A patient's foot, up to 3 kg and 190 to 290 mm long, is strapped to this plate while an ankle trainer moves it; toes may overhang. With the point under the ankle joint as datum and x toward the toes, it lies on two ribs, 8 mm wide and centred at y ±20, which run forward to x 111 and have M4 threads at x −9 and 56, and a 6 mm clamp stud, leaning 45° sideways, crosses it at x −21, y −32. A 12 mm pad on 1.5 mm tape covers it and should meet the back of the heel about 81 mm behind the datum; 30 mm webbing must be held at both sides near x 66 and at both sides of the heel. The foot can press with 385 N at x 130; keep within 65 mm of the midline, and plan for 200 a year.

The foot needs a sole, a heel rest and four strap anchors, and one folded sheet gives them all. I use 3 mm 5052-H32, laser cut and bent on 3 mm inside radii, which this alloy takes without cracking.

The sole runs to x 163 and is 112 mm wide at the ball, 90 at the heel. Beyond the ribs the push has a 19 mm lever: 7.3 N m, or about 43 MPa across the full width, against a yield near 190.

The heel rises in two bends, 45° and 42°, with a 42 mm slant between them that follows the heel's curve. The rest above it stands where pad and tape bring the heel to 81 mm.

Ears are turned up at both sides, their outer faces at y ±62, and two lower ones on the slant. Each has two 4.2 mm rivet holes. Four countersunk M4 holes keep the screws under the pad, and a slot of 15 by 8 mm lets the leaning stud through.

The part in CadQuery (millimetres):

```python
"""Footplate."""

import math
import cadquery as cq

CLEAR = {3: 3.4, 4: 4.5, 5: 5.5, 6: 6.6, 8: 9}
SUNK_HEAD = 2.24  # ISO 10642 head across, in screw diameters
SOLE_TILT = 6
BAR_W = 25
HEEL_KNOB_SIZE = (38, 21, 6, 70)
SOLE_AT = 101
CRANK_AT = 108.5
SLIDE_HALF = 24
SLIDE_KNOB = (CRANK_AT + 4.5, -31)
HEEL_KNOB_LEAN = 45  # the clamp stud leans sideways, up past the sole's edge
STUD_SLOT = (15, 8)
RIB_W = 8
SLIDE_SCREWS = [(x, side * (SLIDE_HALF - RIB_W / 2)) for x in (-9, 56) for side in (-1, 1)]
SOLE_T = 3
SOLE_BEND_R = 3
SOLE_TOE = 163
SOLE_HEEL = -62
SOLE_HALF = 56
HEEL_HALF = 45
HEEL_SLANT, HEEL_REST, HEEL_BENDS = 42, 64, (45, 42)
EAR_AT, EAR_W, EAR_TOP, EAR_HOLE, EAR_RIVETS, RIVET_HOLE = 66, 28, 27, 18, (-6, 6), 4.2
HEEL_EAR_W, HEEL_EAR_TOP, HEEL_EAR_HOLE, HEEL_EAR_RIVETS = 36, 19, 12, (-9, 9)
TOE_STRAP_LEAN = 23


def turned(axis, degrees):
    return cq.Location((0, 0, 0), axis, degrees)


SIDE = cq.Location(cq.Plane.named("XZ"))
SOLE_IN_YOKE = turned((0, 0, 1), -SOLE_TILT) * cq.Location(cq.Plane((SOLE_AT, 0, 0), (0, 1, 0), (-1, 0, 0)))


def both_sides(corners):
    """Half an outline, completed about the X axis."""
    return [*corners, *[(x, -y) for x, y in reversed(corners)]]


def walk(start, heading, steps, t):
    """Places on the middle line of a strip, before and after each step (straight, turn, inside radius)."""
    here, places = cq.Location((*start, 0), (0, 0, 1), heading), []
    for straight, turn, radius in steps:
        bend = here * cq.Location((straight, 0, 0))
        centre = math.copysign(radius + t / 2, turn)
        middle, after = (
            bend * cq.Location((0, centre, 0), (0, 0, 1), part) * cq.Location((0, -centre, 0))
            for part in (turn / 2, turn)
        )
        places.append((here, bend, middle, after))
        here = after
    return places


def strip(workplane, start, heading, steps, t):
    """The edge view of a bent strip."""
    places = walk(start, heading, steps, t)

    def at(place, side):
        return (place * cq.Location((0, side * t / 2, 0))).toTuple()[0][:2]

    view = workplane.moveTo(*at(places[0][0], 1))
    for (here, bend, middle, after), (straight, turn, _) in zip(places, steps):
        if straight:
            view = view.lineTo(*at(bend, 1))
        if turn:
            view = view.threePointArc(at(middle, 1), at(after, 1))
    view = view.lineTo(*at(places[-1][3], -1))
    for (here, bend, middle, after), (straight, turn, _) in reversed(list(zip(places, steps))):
        if turn:
            view = view.threePointArc(at(middle, -1), at(bend, -1))
        if straight:
            view = view.lineTo(*at(here, -1))
    return view.close()


HEEL_TIP_R = HEEL_KNOB_SIZE[2] / 2
HEEL_STUD = cq.Location((*SLIDE_KNOB, BAR_W / 2 + HEEL_TIP_R), (0, 1, 0), -HEEL_KNOB_LEAN)
HEEL_START = ((SOLE_HEEL, SOLE_T / 2), 180)
HEEL_STEPS = [(0, -HEEL_BENDS[0], SOLE_BEND_R), (HEEL_SLANT, -HEEL_BENDS[1], SOLE_BEND_R), (HEEL_REST, 0, 0)]
HEEL_CORNER_R, EAR_CORNER_R = 22, 8
HEEL_BACK = (
    SIDE
    * walk(*HEEL_START, HEEL_STEPS, SOLE_T)[1][0]
    * cq.Location((HEEL_SLANT / 2, SOLE_T / 2, 0))
    * cq.Location(cq.Plane((0, 0, 0), (0, 0, 1), (1, 0, 0)))
)


def stud_crossing(z):
    """Where the heel knob's stud passes height z over the back of the sole."""
    stud = SOLE_IN_YOKE.inverse * HEEL_STUD
    x0, y0, z0 = stud.toTuple()[0]
    x1, y1, z1 = (stud * cq.Location((0, 0, 1))).toTuple()[0]
    along = (z - z0) / (z1 - z0)
    return x0 + along * (x1 - x0), y0 + along * (y1 - y0)


def ear(half, width, top, corner_r, hole, rivets, lean=0):
    """An ear in a frame of its own: X across the foot, Y into the foot's room, Z along the plate's edge."""
    steps = [(0, 90, SOLE_BEND_R), (top - SOLE_T - SOLE_BEND_R, 0, 0)]
    lean = math.radians(lean)
    holes = (
        cq.Workplane("YZ")
        .pushPoints([(hole - r * math.sin(lean), r * math.cos(lean)) for r in rivets])
        .circle(RIVET_HOLE / 2)
        .extrude(2 * half)
    )
    return (
        strip(cq.Workplane("XY"), (half, SOLE_T / 2), 0, steps, SOLE_T)
        .extrude(width / 2, both=True)
        .edges("|X and >Y")
        .fillet(corner_r)
        .cut(holes)
        .val()
    )


sole = (
    cq.Workplane("XY")
    .polyline(both_sides([(SOLE_HEEL, HEEL_HALF), (-20, HEEL_HALF), (40, SOLE_HALF), (SOLE_TOE, SOLE_HALF)]))
    .close()
    .extrude(SOLE_T)
    .edges("|Z and (not <X) and (not >X)")
    .fillet(80)
    .edges("|Z and >X")
    .fillet(45)
    .faces(">Z")
    .workplane(origin=(0, 0, SOLE_T))
    .pushPoints(SLIDE_SCREWS)
    .cskHole(CLEAR[4], SUNK_HEAD * 4, 90)
    .pushPoints([stud_crossing(SOLE_T / 2)])
    .slot2D(*STUD_SLOT, 90)
    .cutThruAll()
)

heel = (
    strip(cq.Workplane("XZ"), *HEEL_START, HEEL_STEPS, SOLE_T)
    .extrude(HEEL_HALF, both=True)
    .faces(">Z")
    .edges("#Y")
    .fillet(HEEL_CORNER_R)
)

toe_ear = cq.Workplane(
    obj=ear(SOLE_HALF, EAR_W, EAR_TOP, EAR_CORNER_R, EAR_HOLE, EAR_RIVETS, TOE_STRAP_LEAN).moved(
        cq.Location((EAR_AT, 0, 0)) * cq.Location(cq.Plane.named("YZ"))
    )
)
heel_ear = cq.Workplane(
    obj=ear(HEEL_HALF, HEEL_EAR_W, HEEL_EAR_TOP, EAR_CORNER_R / 2, HEEL_EAR_HOLE, HEEL_EAR_RIVETS).moved(HEEL_BACK)
)

plate = (
    sole.union(heel)
    .union(toe_ear)
    .union(toe_ear.mirror("XZ"))
    .union(heel_ear)
    .union(heel_ear.mirror("XZ"))
)

result = plate
```
